We need the upper half of a small folding quadcopter's body. Dimensions are in mm from the floor under the middle of the rotors, nose toward -y.

- It closes on the lower half at z 20.3, where the outline is about 80 long and 32 wide.
- At (±20.4, ±27.2) the lower half has posts 3.3 across, with their tops at z 23.0. Arms turn on them, reach up to z 22.55 and must stay free when the 1.7 screws (3.2 heads) are tight.
- The arms are 6 wide. Open, they point 29° forward or back of sideways and rest against a stop in this part; they fold 115° in along the flanks. Their motor leads run into the body.
- Two 1.4 screws come up through the lower half at (±11.4, -34.6), to z 24.3, and hold this part at the nose.
- This part also keeps down what lies in the lower half: the nose insert, with its top at z 20.25 near (±8.4, -34.6), and a spring leaf for each arm, on edge at x ±14.3 from y ±15.6 to ±26, with its top at z 20.1.
- A tactile switch stands at (0, 8.4) with its top at z 26.1 and 0.25 travel. A finger works it from outside.
- An air-pressure sensor at (0, -4.8), under a foam pad with its top at z 24.1, needs outside air but no draught.
- The battery's sprung catch, 6.6 wide on a 9.6 wide tongue, hooks forward of a wall at y 34.2; the tongue passes under that wall's edge at z 21.7. Its thumb tab stands behind the wall, at y 35.9 to 37, up to z 26.4. The battery slides in from the tail with its top at z 20.1, and must not tip up on the way.
- Propellers pass above: stay below z 31.
- Expect 1 m falls. Yearly need: 200,000.

Injection-moulded ABS with 1.1 mm walls gives the cover, the upper bearings and the button in one piece.

Over each arm a cheek 1.5 mm thick starts at z 22.6. A recess 0.4 mm deep drops over the post's end, so the screw pulls cheek against post and the arm keeps 0.05 mm below the cheek. A raised pad carries the screw head.

The button is a keyhole-shaped tongue cut out of the roof by a 0.65 mm slot. It is 4.1 mm wide and 7.2 mm from root to pad centre. A plunger under it ends 0.2 mm above the switch, so the pad moves 0.45 mm. The roof is 1.16 mm thick there, so at 3EI/L³ = about 10 N/mm that takes 4 to 5 N, plus the switch: firm, but no extra piece.

A 1 mm pinhole in the roof stands over the pressure sensor, but its 0.8 mm² adds little to the gaps beside the four open arms (about 9 mm² each), the button's slot (18 mm²) and the vent (13 mm²), which let in far more air. The foam on the sensor, not the roof, keeps the draught off. The tail wall has a gap 10.2 mm wide for the battery's tongue, and the catch hooks behind its upper edge. The crown tops out at z 30.9.

The part in build123d (millimetres):

```python
"""Top shell."""

import functools
import math
from build123d import *

WALL, RIB, DEEP_RIB, WEB = 1.1, 1.2, 1.3, 0.8  # ABS; a rib is drafted down to the least wall that fills, and meets a face that shows by a thin web, against sink
THIN_WALL = 1.05
DRAFT = 1.5
SHUT_DRAFT = 3
SEAM_Z = 20.3
BELLY_Z = 9.5
PLAN = [(0, -40, 90), (10.7, -39.2, 0), (13.7, -36.2, 20), (15.6, -32.4, 3), (16.1, -8.6, 1.5), (13.3, -4.8, 1),
        (13.3, 1, 0), (13.8, 10, 10), (16.1, 15, 8), (15.5, 22, 0), (13.5, 37.7, 2), (7.2, 39.9, 0)]
ROOF = [(-41, 28.1, 11.3, 0.42), (-31, 29.7, 9.2, 0.44), (-21, 30.6, 8.4, 0.45), (-11, 30.9, 8.1, 0.41), (-1, 30.9, 8, 0.36),
        (9, 30.5, 7.8, 0.33), (19, 29.7, 7.6, 0.29), (30, 28.4, 7.3, 0.22), (41, 26.7, 7, 0.14)]
CROWN_CAMBER, SHOULDER_HOLLOW, ROOF_HALF, ROOF_TOP = 0.4, 0.25, 18, 32
FLANK = [(13.3, -2.5), (12.5, 7), (12.4, 13), (12.1, 23), (11.4, 41)]
SHELF_Z, LEDGE_Y, LEDGE_Z, LEDGE_FALL_X, LEDGE_FALL_Y, LEDGE_COVE = 23, 7, 30.5, 0.3, 0.04, (0.6, 1.8, 1.8, 0.8)
NOTCH_HALF, NOTCH_Y = 6, 35.3
PINHOLE_Y, PINHOLE_D = -5.5, 1
BUTTON_Y = 8.4
BUTTON_R = 3.6
BUTTON_NECK = 4.1
BUTTON_ROOT_Y = 15.6
BUTTON_GAP = 0.65
SIGN_R, GROOVE_W, GROOVE_DEPTH = 2.4, 0.45, 0.25
VENT_Y, VENT_OVAL, VENT_PITCH, VENT_W, VENT_LENGTHS = 29.2, (6.2, 3.6), 2, 0.8, (2.4, 3.9, 4.5, 3.9, 2.4)
PLUNGER_D = 1.3
PLUNGER_GAP = 0.2
PIVOT_X = 20.4
PIVOT_Y = 27.2
ARM_ANGLE = 29
FOLD = 115
LUG = [(-13, -5.4, 0), (-10.7, -8, 0), (-7.7, -5.4, 3), (2.2, -5.4, 3), (4.9, -3.2, 3), (4.9, 4, 2), (-5.5, 8.6, 0)]  # along and across the open arm
FORK_Z1 = 22.6
CHEEK_Z1 = 24.1
CHEEK_CHAMFER = 0.9
PAD_Z, PAD_R, PAD_ROOT, FRONT_BLEND, REAR_BLEND = 24.5, 2.4, (13, 23.2, 29.6), 1.6, 0.6
FRAME_W, FOLD_RELIEF, STOP_Y, STOP_PLAY = 1.1, 1, 31.1, 0.03
POST_D = 3.3
POST_SPIGOT = 0.4
PIVOT_SCREW = (1.7, 6, 3.2, 1.4)
SMALL_PILOT = 1.1
SCREW_PLAY = 0.2
LEAF_NOTCH = 1.25
LEAF_SEAT_Y = 17.2
LEAF_POST_Y = 22.3
KEEPERS = ((14, LEAF_SEAT_Y + LEAF_NOTCH, WEB), (13.6, LEAF_POST_Y, RIB))  # x, y and width of the top shell's ribs over the leaf
BEAM_W = 6
WING_X = 8.9
NOSE_BOSS_X = 11.4
NOSE_BOSS_Y = -34.6
BOSS_D = 3
FIT = 0.1
BOARD_T = 0.8
BOARD_Z = SEAM_Z
BOARD_TOP = BOARD_Z + BOARD_T
SWITCH_H = 5
PACK_Z1 = 20.1
LID_Z = PACK_Z1 - WALL
TAB_W = 9.6
LATCH_ROOT_Y = 22
LATCH_T = 1.3
LATCH_SWING = 5.5
GUIDE_X = NOTCH_HALF + WALL / 2
GUIDE_Y = 28


def level(z):
    return Plane.XY.offset(z)


def tan(degrees):
    return math.tan(math.radians(degrees))


def polar(radius, degrees):
    return radius * math.cos(math.radians(degrees)), radius * math.sin(math.radians(degrees))


def at_pivot(u, v, angle=ARM_ANGLE):
    """A point given along and across the rear left arm, in the plan of the fuselage."""
    (a, b), (c, d) = polar(u, angle), polar(v, angle + 90)
    return PIVOT_X + a + c, PIVOT_Y + b + d


def latch_z(y):
    """The underside of the latch's tongue. It rises from its root, so that pressed down it lies level with the lid, clear of the cell."""
    return LID_Z + (y - LATCH_ROOT_Y) * tan(LATCH_SWING)


LATCH_GATE_Z = latch_z(NOTCH_Y) + LATCH_T + 0.15


def rounded(corners, z=0, inset=0):
    """A face on the level z through anticlockwise corners (x, y, radius), drawn in by inset."""
    points = []
    for before, (x, y, r), after in zip(corners[-1:] + corners, corners, corners[1:] + corners[:1]):
        a, b = Vector(x - before[0], y - before[1]).normalized(), Vector(after[0] - x, after[1] - y).normalized()
        inward = Vector(-a.Y - b.Y, a.X + b.X) / (1 + a.dot(b))
        points.append((Vector(x, y) + inward * inset, r and r - math.copysign(inset, a.cross(b).Z)))
    with BuildSketch(level(z)) as face:
        Polygon(*[p for p, _ in points], align=None)
        for point, radius in points:
            if radius > 0.3:
                fillet(face.vertices().sort_by_distance(point)[0], radius)
    return face.sketch


def drafted(sketch, z, taper):
    """A level sketch drawn out to the height z, with sides that lean in by taper."""
    start = sketch.faces()[0].center().Z
    with BuildPart() as prism:
        extrude(sketch, abs(z - start), dir=(0, 0, z - start))
        if taper:
            draft(prism.faces() - prism.faces().filter_by(Plane.XY), Plane((0, 0, start), z_dir=(0, 0, z - start)), taper)
    return prism.part


def block(x0, x1, y0, y1, z0, z1, taper=0):
    """A box drawn at z0, which narrows by taper toward z1."""
    with BuildSketch(level(z0)) as plan:
        with Locations(((x0 + x1) / 2, (y0 + y1) / 2)):
            Rectangle(abs(x1 - x0), abs(y1 - y0))
    return drafted(plan.sketch, z1, taper)


def pin(x, y, d, z0, z1, taper=0):
    """A round pin of diameter d at z0, which narrows by taper toward z1."""
    with BuildSketch(level(z0)) as plan:
        with Locations((x, y)):
            Circle(d / 2)
    return drafted(plan.sketch, z1, taper)


def both(shape):
    return [shape, shape.mirror(Plane.YZ)]


def four(shape):
    return both(shape) + both(shape.mirror(Plane.XZ))


def seam_plan(inset=0, z=SEAM_Z):
    return rounded(PLAN + [(-x, y, r) for x, y, r in PLAN[:0:-1]], z, inset)


@functools.cache
def roof(depth=0):
    """All that lies under the crown and the two hollow shoulders, or depth below them."""
    with BuildPart() as part:
        for y, top, crease, fall in ROOF:
            top -= 1.05 * depth
            ridge = top - CROWN_CAMBER
            eave = ridge - fall * (ROOF_HALF - crease)
            with BuildSketch(Plane.XZ.offset(-y)):
                with BuildLine():
                    ThreePointArc((-crease, ridge), (0, top), (crease, ridge))
                    for s in (1, -1):
                        ThreePointArc((s * crease, ridge), (s * (crease + ROOF_HALF) / 2, (ridge + eave) / 2 - SHOULDER_HOLLOW), (s * ROOF_HALF, eave))
                    Polyline((ROOF_HALF, eave), (ROOF_HALF, BELLY_Z), (-ROOF_HALF, BELLY_Z), (-ROOF_HALF, eave))
                make_face()
        loft()
    return part.part


def ledge_cove():
    """The blend between the left ledge and the flank above it."""
    with BuildPart() as cove:
        for (x, y), size in zip(FLANK[1:], LEDGE_COVE):
            z = LEDGE_Z - LEDGE_FALL_X * x - LEDGE_FALL_Y * y
            with BuildSketch(Plane.XZ.offset(-y - 0.3)):
                with BuildLine():
                    arc = ThreePointArc((x, z + size), (x + 0.4 * size, z + 0.2 * size), (x + size + 0.2, z - LEDGE_FALL_X * size - 0.1))
                    Polyline(arc @ 1, (x, z - 1), arc @ 0)
                make_face()
        loft(ruled=True)
    return cove.part


def flank_scoop(inset):
    """What is taken from the left flank above the shelf and the ledge."""
    line = [(x - inset, y + inset * (y == LEDGE_Y), 0) for x, y in FLANK]
    with BuildPart() as ledge:
        add(block(0, ROOF_HALF + 4, LEDGE_Y + inset - 0.2, 45, SEAM_Z, ROOF_TOP, SHUT_DRAFT))
        split(bisect_by=Plane((0, 0, LEDGE_Z - 1.05 * inset), z_dir=(LEDGE_FALL_X, LEDGE_FALL_Y, 1)), keep=Keep.BOTTOM)
    with BuildPart() as scoop:
        add(drafted(rounded([(ROOF_HALF, line[0][1], 0), (ROOF_HALF, line[-1][1], 0), *line[::-1]], ROOF_TOP), SHELF_Z - inset, DRAFT))
        add(ledge.part, mode=Mode.SUBTRACT)
        if not inset:
            add(ledge_cove(), mode=Mode.SUBTRACT)
    return scoop.part


@functools.cache
def top_hull(inset=0):
    """The fuselage above the seam as one solid; with an inset, the room in it."""
    with BuildPart() as hull:
        add(drafted(seam_plan(inset), ROOF_TOP, DRAFT))
        add(both(flank_scoop(inset)), mode=Mode.SUBTRACT)
        spread = (ROOF_TOP - SEAM_Z) * tan(DRAFT) + inset
        add(block(-NOTCH_HALF - spread, NOTCH_HALF + spread, NOTCH_Y - spread, 45, ROOF_TOP, SEAM_Z, DRAFT), mode=Mode.SUBTRACT)
        add(roof(inset), mode=Mode.INTERSECT)
    return hull.part


def lug_prism(z):
    """The outline of the rear left lug, drafted from the seam to z."""
    return drafted(rounded([(*at_pivot(u, v), r) for u, v, r in LUG], SEAM_Z), z, SHUT_DRAFT)


def fork_room(z0, z1, relief, taper=0):
    """The room that the arm sweeps, between the stop wall and the root frame; it opens into the fuselage for the leads."""
    side, frame, swing = BEAM_W / 2 + STOP_PLAY, LUG[0][1] + FRAME_W, math.radians(FOLD)
    back = side + relief
    reach = (frame + back * math.cos(swing)) / -math.sin(swing)
    stop = (STOP_Y - at_pivot(0, side)[1]) / math.sin(math.radians(ARM_ANGLE))
    root = at_pivot(-7.9, frame)
    corners = [(12, root[1]), root, at_pivot(reach, -back, ARM_ANGLE - FOLD), at_pivot(12, -back, ARM_ANGLE - FOLD), at_pivot(9, -9),
               at_pivot(9, side), at_pivot(stop, side), (12, STOP_Y)]
    return drafted(rounded([(x, y, 0) for x, y in corners], z0), z1, taper)


def upper_lug():
    with BuildPart() as lug:
        add(lug_prism(CHEEK_Z1 - CHEEK_CHAMFER))
        add(drafted(lug.faces().sort_by(Axis.Z)[-1], CHEEK_Z1, 45))
        with BuildSketch(level(CHEEK_Z1)):
            with BuildLine():
                rear, front = at_pivot(PAD_R, 0, 90), at_pivot(PAD_R, 0, -78)
                Polyline(rear, (PAD_ROOT[0], PAD_ROOT[2]), PAD_ROOT[:2], front)
                ThreePointArc(front, at_pivot(PAD_R, 0, 0), rear)
            make_face()
        extrude(amount=PAD_Z - CHEEK_Z1, taper=15)
    return lug.part


def lug_blend(start, end, radius):
    """The cove between a left lug and the flank, which runs from start to end."""
    (x0, y0), (x1, y1) = start, end
    lean, brow = (CHEEK_Z1 - SEAM_Z) * tan(DRAFT) + 0.1, CHEEK_Z1 - CHEEK_CHAMFER
    lug = drafted(rounded([(*at_pivot(u, v), 0) for u, v, r in LUG[:1] + LUG[3:]], brow, (brow - SEAM_Z) * tan(SHUT_DRAFT)), CHEEK_Z1 + radius + 0.2, 45)
    with BuildPart() as cove:
        with BuildSketch(Plane((x0 - lean, y0, CHEEK_Z1), x_dir=(y1 - y0, x0 - x1, 0), z_dir=(x0 - x1, y0 - y1, 0))):
            Polygon((-0.5, -0.5), (radius, -0.5), (radius, 0.1), (0, radius + 0.1), (-0.5, radius + 0.1), align=None)
            with Locations((radius, radius - 0.02)):
                Circle(radius, mode=Mode.SUBTRACT)
        extrude(amount=y0 - y1)
        add(lug if y0 > 0 else lug.mirror(Plane.XZ), mode=Mode.INTERSECT)
    return cove.part


def latch_gate():
    """The gap in the tail through which the latch's tongue passes; the barb catches behind its upper edge."""
    half = TAB_W / 2 + 0.3
    return block(-half, half, NOTCH_Y - WALL - 0.5, NOTCH_Y + 0.5, SEAM_Z, LATCH_GATE_Z)


def button_slot():
    with BuildPart() as slot:
        with BuildSketch(level(ROOF_TOP)):
            for grow, mode in ((BUTTON_GAP, Mode.ADD), (0, Mode.SUBTRACT)):
                with Locations((0, BUTTON_Y)):
                    Circle(BUTTON_R + grow, mode=mode)
                    Rectangle(BUTTON_NECK + 2 * grow, BUTTON_ROOT_Y - BUTTON_Y, align=(Align.CENTER, Align.MIN), mode=mode)
        extrude(amount=SHELF_Z - ROOF_TOP)
    return slot.part


def roof_grooves():
    """The sunk power sign and the oval round the vent."""
    with BuildPart() as grooves:
        with BuildSketch(level(ROOF_TOP)):
            with Locations((0, BUTTON_Y)):
                Circle(SIGN_R + GROOVE_W / 2)
                Circle(SIGN_R - GROOVE_W / 2, mode=Mode.SUBTRACT)
                with Locations((0, -SIGN_R)):
                    Rectangle(1.7 * SIGN_R, SIGN_R, mode=Mode.SUBTRACT)
                with Locations((0, -SIGN_R / 2)):
                    Rectangle(GROOVE_W, SIGN_R)
            with Locations((0, VENT_Y)):
                Ellipse(*(r + GROOVE_W / 2 for r in VENT_OVAL))
                Ellipse(*(r - GROOVE_W / 2 for r in VENT_OVAL), mode=Mode.SUBTRACT)
        extrude(amount=SHELF_Z - ROOF_TOP)
        add(roof(GROOVE_DEPTH), mode=Mode.SUBTRACT)
    return grooves.part


@functools.cache
def make_top_shell():
    with BuildPart() as inside:  # nose bosses, each webbed to a peg that holds down the nose insert, the plunger, the keepers over the leaves, and the pack's guides
        add(both(pin(NOSE_BOSS_X, NOSE_BOSS_Y, BOSS_D + 0.2, ROOF_TOP, SEAM_Z, 0.5)))
        add(both(block(WING_X - THIN_WALL / 2, NOSE_BOSS_X - 1, NOSE_BOSS_Y - WEB / 2, NOSE_BOSS_Y + WEB / 2, ROOF_TOP, SEAM_Z, 0.5)))
        add(both(pin(WING_X - THIN_WALL / 2, NOSE_BOSS_Y, DEEP_RIB + 0.1, ROOF_TOP, SEAM_Z, 0.5)))
        add(pin(0, BUTTON_Y, PLUNGER_D + 0.2, ROOF_TOP, BOARD_TOP + SWITCH_H + PLUNGER_GAP, 1))
        for x, y, width in KEEPERS:
            add(four(block(x - 0.1, ROOF_HALF, y - width / 2, y + width / 2, ROOF_TOP, SEAM_Z, 0.5)))
        add(both(block(GUIDE_X - RIB / 2, GUIDE_X + RIB / 2, GUIDE_Y, NOTCH_Y, ROOF_TOP, SEAM_Z, 0.5)))
        add(top_hull(WALL / 2), mode=Mode.INTERSECT)
    with BuildPart() as shell:
        add(top_hull())
        add(four(upper_lug()))
        add(both(lug_blend(PLAN[3][:2], PLAN[4][:2], FRONT_BLEND)))
        add(both(lug_blend(PLAN[9][:2], PLAN[10][:2], REAR_BLEND)))
        add(top_hull(WALL), mode=Mode.SUBTRACT)
        add(four(fork_room(SEAM_Z, FORK_Z1, FOLD_RELIEF, 0.5)), mode=Mode.SUBTRACT)
        add(button_slot(), mode=Mode.SUBTRACT)
        add(latch_gate(), mode=Mode.SUBTRACT)
        with BuildSketch(level(ROOF_TOP)):
            with Locations((0, PINHOLE_Y)):
                Circle(PINHOLE_D / 2)
            for k, length in enumerate(VENT_LENGTHS):
                with Locations(((k - 2) * VENT_PITCH, VENT_Y)):
                    SlotOverall(length, VENT_W, rotation=90)
        extrude(amount=SHELF_Z - ROOF_TOP, mode=Mode.SUBTRACT)
        add(roof_grooves(), mode=Mode.SUBTRACT)
        add(inside.part)
        add(four(pin(PIVOT_X, PIVOT_Y, PIVOT_SCREW[0] + SCREW_PLAY, FORK_Z1, ROOF_TOP)), mode=Mode.SUBTRACT)
        add(four(pin(PIVOT_X, PIVOT_Y, POST_D + FIT, FORK_Z1, FORK_Z1 + POST_SPIGOT)), mode=Mode.SUBTRACT)
        add(both(pin(NOSE_BOSS_X, NOSE_BOSS_Y, SMALL_PILOT + 0.04, SEAM_Z, ROOF_TOP, 0.5) & roof(WALL)), mode=Mode.SUBTRACT)
    return shell.part


result = make_top_shell()
```
